A fixed axle on the end of a closed titanium cup, in seawater at 8.6 MPa, on which a propeller unit turns. Datum: the cup's end face; forward, into the cup, is positive; mm.

- Cup: M26×1 thread from 1.4 to 9, recess 35 across and 1.4 deep for an O-ring 30 × 1.8, and a rim 46 in bore, standing 2.5 aft, which does the centring.
- Dry side: a bearing 8 × 19 × 6 sits at 3 to 9, and its inner ring must turn free.
- Wet side: thrust bearings of 15 bore at −13.3 to −4.3 and −30.3 to −21.3, with a bush between them. A spring of 22 bore surrounds the root, and the forward bearing must find a stop at −4.2.
- A retainer, held by an M6 × 16 countersunk screw, reaching 11 in, shuts the aft end at −30.4.

Loads: 880 N forward, 490 N aft, 100 N sideways at −17.3. Make 150 a year.

All the seats are round and coaxial, so the axle is turned from one bar of 316. In seawater this serves as journal and as pressure plug only while the axle is bonded, through the cup and the hull, to the vehicle's anodes. Without them 316 corrodes in crevices, here at the O-ring and the thread, and the titanium beside it speeds that. Check with a meter that the fitted axle has contact with the anodes.

A flange 45.98 across and 3 thick sits in the cup's rim and centres the axle; the thread only holds it. A 30 mm land carries the O-ring, which the 1.4 recess squeezes by 22%. The sea pushes the axle home with at least π/4 × 30² × 8.6 = 6.1 kN. Two 3 mm holes in the flange take a pin spanner.

The journal is 14.98 across. The side load bends it with 100 × 13.1 N mm, about 4 MPa. A step 21.5 across and 1.2 high fits inside the spring and stops the forward bearing.

The aft end is tapped M6, drilled 16 deep. The 490 N gives that screw 24 MPa. The dry end has an 18.99 seat, with a 16 mm relief behind the inner ring. More than 16 mm of solid steel remains between the two holes.

CAD program (FreeCAD, mm):

```python
"""Stub axle."""

import math
import FreeCAD as App
import Part
from FreeCAD import Vector

SEAT = 0.02
EDGE = 0.5
TIP_BEARING = (8, 19, 6)  # 698
CUP_DEPTH = 101
CUP_END_T = 9
STUB_THREAD = 26
STUB_FLANGE_D = 46
STUB_FLANGE_T = 3
JOURNAL_D = 15
SPANNER_HOLES = (20.3, 2, 0)
SPANNER_D = 3
STUB_LAND_D = 30
STUB_LAND_L = 1.3
THRUST_BEARING = (15, 28, 9)
THRUST_SPRING_H, STOP_D, STOP_L = 1.3, 21.5, 1.2  # the springs keep the idle bearing shut; the loaded one bears on its stop
WEB_T = 8
RETAINER_T = 4
CUP_L = CUP_DEPTH + CUP_END_T
AHEAD_BEARING_AT = -CUP_L - STUB_FLANGE_T - THRUST_SPRING_H - THRUST_BEARING[2]
WEB_AT = AHEAD_BEARING_AT - WEB_T
ASTERN_BEARING_AT = WEB_AT - THRUST_BEARING[2]
RETAINER_AT = ASTERN_BEARING_AT - THRUST_SPRING_H - RETAINER_T
STUB_END_AT = RETAINER_AT + RETAINER_T + STOP_L
COARSE = {3: 0.5, 4: 0.7, 5: 0.8, 6: 1, 10: 1.5}

STUB_END_Z, STUB_STOP_Z, TIP_SEAT_Z = STUB_END_AT + CUP_L, -STUB_FLANGE_T - STOP_L, CUP_END_T - TIP_BEARING[2]
RELIEF_W, RELIEF_D = 1.8, 24.4
# (diameter, z, chamfer) around the half section
STUB = [
    (JOURNAL_D - SEAT, STUB_END_Z, EDGE), (JOURNAL_D - SEAT, STUB_STOP_Z, 0), (STOP_D, STUB_STOP_Z, 0), (STOP_D, -STUB_FLANGE_T, 0),
    (STUB_FLANGE_D - SEAT, -STUB_FLANGE_T, 0.3), (STUB_FLANGE_D - SEAT, 0, 0.4), (STUB_LAND_D, 0, 0), (STUB_LAND_D, STUB_LAND_L, 0),
    (RELIEF_D, STUB_LAND_L, 0), (RELIEF_D, STUB_LAND_L + RELIEF_W, 0),
    (STUB_THREAD, STUB_LAND_L + RELIEF_W, 0), (STUB_THREAD, CUP_END_T, 0.8),
    (TIP_BEARING[1] - SEAT / 2, CUP_END_T, 0.3), (TIP_BEARING[1] - SEAT / 2, TIP_SEAT_Z, 0),
    (16, TIP_SEAT_Z, 0), (16, TIP_SEAT_Z - 1, 0), (0, TIP_SEAT_Z - 1, 0), (0, STUB_END_Z, 0)]
STUB_TAP = (6, 13, 16)


def half_section(profile):
    """The face that a turned piece is revolved from."""
    spots, path = [Vector(d / 2, 0, z) for d, z, _ in profile], []
    for k, spot in enumerate(spots):
        chamfer = profile[k][2]
        if chamfer:
            back = (spots[k - 1] - spot).normalize()
            on = (spots[(k + 1) % len(spots)] - spot).normalize()
            path += [spot + back * chamfer, spot + on * chamfer]
        else:
            path.append(spot)
    return Part.Face(Part.makePolygon(path + path[:1]))


def tapped(thread, length, depth, at, way):
    """The cutters of a tapped hole: its thread and its core."""
    return [Part.makeCylinder(thread / 2, length, at, way),
            Part.makeCylinder((thread - COARSE[thread]) / 2, depth, at, way)]


stub = half_section(STUB).revolve(Vector(0, 0, 0), Vector(0, 0, 1), 360)

radius, count, start = SPANNER_HOLES
for k in range(count):
    angle = math.radians(start + 360 / count * k)
    at = Vector(radius * math.cos(angle), radius * math.sin(angle), -STUB_FLANGE_T)
    stub = stub.cut(Part.makeCylinder(SPANNER_D / 2, STUB_FLANGE_T, at))

for hole in tapped(*STUB_TAP, Vector(0, 0, STUB_END_Z), Vector(0, 0, 1)):
    stub = stub.cut(hole)

result = stub.removeSplitter()
Part.show(result)
```
